- First reduction, 40 to 1, between a small motor and the charging gear of a circuit breaker.
- Worm: steel, single start, module 0.8, 10 mm pitch diameter, 4600 rpm; its axis is 21 mm from the wheel's.
- Shaft: 9.96 mm, with a 12 mm shoulder 10 mm to one side of the worm's axis.
- Torque: 0.7 N m in use, 1.7 N m if the motor stalls; it must pass to the shaft without slip.
- A guard leaves a radius of 17.6 mm.
- Runs 6 s at a time, greased once for 10,000 runs.
- 4,000 a year.

The worm rubs at π x 10 x 4600 / 60 = 2.4 m/s, so the wheel is tin bronze against its steel. Forty teeth of module 0.8 give a 32 mm pitch diameter, which fits the 21 mm centre distance, and 33.6 mm over the tips, which clears the guard.

The teeth are hobbed straight across the 6 mm rim at the worm's lead angle of 4.6°. Contact is then a small spot, but the wheel needs no exact setting along its shaft. At stall the tooth force is 1.7 / 0.016 = 106 N, and bending about 106 / (6 x 0.8 x 0.39) = 57 MPa.

A hub 16 mm across and 7 mm long reaches the shaft's shoulder. It takes a 3 mm cross pin, 6.5 mm from the wheel's middle, so the pin drives the shaft without cutting into the toothed rim. The blank is turned and its 10 mm bore reamed first, as the hob works from it.

The part in build123d (millimetres):

```python
"""Worm wheel."""

from math import acos, atan2, cos, degrees, pi, radians, sin, tan
from build123d import *

CUT, ADD = Mode.SUBTRACT, Mode.ADD
SIDES = (-1, 1)
O = Vector(0, 0)


def polar(r, angle):
    return Vector(r * cos(radians(angle)), r * sin(radians(angle)))


def centres(module, teeth):
    return module * sum(teeth) / 2


WORM_MODULE = 0.8
WORM_D = 10
WORM_TEETH = 40
WORM_WHEEL_W = 6
WORM_HUB = 7
WORM_SEAT = 10
WORM_HELIX = degrees(atan2(WORM_MODULE, WORM_D))
PRESSURE_ANGLE = 20
BACKLASH = 0.08


def outline(*corners):
    """A face through corners (x, y); a corner (x, y, r) is rounded."""
    corners = [(c.X, c.Y) if isinstance(c, Vector) else c for c in corners]
    if sum(a[0] * b[1] - a[1] * b[0] for a, b in zip(corners, corners[1:] + corners[:1])) < 0:
        corners.reverse()
    with BuildSketch() as sketch:
        Polygon(*[c[:2] for c in corners], align=None)
        for x, y, r in (c for c in corners if len(c) == 3 and c[2]):
            fillet(sketch.vertices().sort_by_distance((x, y, 0))[0], r)
    return sketch.face()


def disc(at, d):
    return Pos(Vector(at)) * Face(Wire.make_circle(d / 2))


def prism(plane, faces, depth, draft=0, mode=ADD):
    """In a part: extrudes faces from a plane; with draft they narrow on the way."""
    faces = [plane * f for f in (faces if isinstance(faces, list) else faces.faces())]
    way = plane.z_dir * (1 if depth > 0 else -1)
    return extrude([f if f.normal_at().dot(way) > 0 else -f for f in faces], abs(depth), taper=draft, mode=mode)


def along_x(faces, x0, x1, draft=0, mode=ADD):
    """Faces in (y, z)."""
    return prism(Plane.YZ.offset(x0), faces, x1 - x0, draft, mode)


def along_z(faces, z0, z1, draft=0, mode=ADD):
    """Faces in (x, y)."""
    return prism(Plane.XY.offset(z0), faces, z1 - z0, draft, mode)


def spun(*corners, mode=ADD):
    """In a part: revolves the half section (radius, z) about z."""
    return revolve(Plane.XZ * outline(*corners), Axis.Z, mode=mode)


def stepped(start, *steps, bore=0, edge=0.4):
    """In a part: a turned bar along z from start, in steps (diameter, end), with both ends chamfered."""
    ends = [start] + [z for _, z in steps]
    rim = [(d / 2, z) for (d, _), a, b in zip(steps, ends, ends[1:]) for z in (a, b)]
    (r0, z0), (r1, z1) = rim[0], rim[-1]
    return spun((bore / 2, z0), (r0 - edge, z0), (r0, z0 + edge), *rim[1:-1], (r1, z1 - edge), (r1 - edge, z1), (bore / 2, z1))


def gear(module, teeth):
    """The outline of involute teeth, the first on the x axis."""
    pitch = module * teeth / 2
    base, root, tip = pitch * cos(radians(PRESSURE_ANGLE)), pitch - 1.25 * module, pitch + module
    involute = lambda r: tan(acos(base / r)) - acos(base / r) if r > base else 0
    half = lambda r: degrees((pi * module / 2 - BACKLASH) / (2 * pitch) + involute(pitch) - involute(r))
    foot = root + 0.4 * module
    toe = half(foot) + degrees(0.35 * module / root)
    with BuildLine(mode=Mode.PRIVATE) as tooth:
        for s in SIDES:
            flank = ThreePointArc(*[polar(r, s * half(r)) for r in (tip, pitch, foot)])
            TangentArc(flank @ 1, polar(root, s * toe), tangent=flank % 1)
        RadiusArc(polar(tip, half(tip)), polar(tip, -half(tip)), tip)
        Line(polar(root, toe), polar(root, 360 / teeth - toe))
    rim = Face(Wire([edge.rotate(Axis.Z, 360 * k / teeth) for k in range(teeth) for edge in tooth.edges()]))
    return rim if rim.normal_at().Z > 0 else -rim


WORM_SHOULDER, WORM_PIN = WORM_WHEEL_W / 2 + WORM_HUB, (WORM_WHEEL_W + WORM_HUB) / 2  # from the worm wheel's middle


def worm_wheel_blank(spare=0):
    with BuildPart() as blank:
        stepped(-WORM_WHEEL_W / 2, (WORM_MODULE * (WORM_TEETH + 2) + spare, WORM_WHEEL_W / 2), (16, WORM_SHOULDER), bore=WORM_SEAT, edge=0.3)
    return blank.part


twist = degrees(WORM_WHEEL_W * tan(radians(WORM_HELIX)) / centres(WORM_MODULE, [WORM_TEETH]))
with BuildPart() as wheel:
    add(Solid.extrude_linear_with_rotation(Pos(0, 0, -WORM_WHEEL_W / 2) * Rot(Z=-twist / 2) * gear(WORM_MODULE, WORM_TEETH), (0, 0, -WORM_WHEEL_W / 2), (0, 0, WORM_WHEEL_W), twist))
    along_z(disc(O, 20), 0, WORM_SHOULDER)
    add(worm_wheel_blank(0.1), mode=Mode.INTERSECT)
    along_x(disc((0, WORM_PIN), 3), -WORM_SEAT, WORM_SEAT, mode=CUT)

result = wheel.part
```
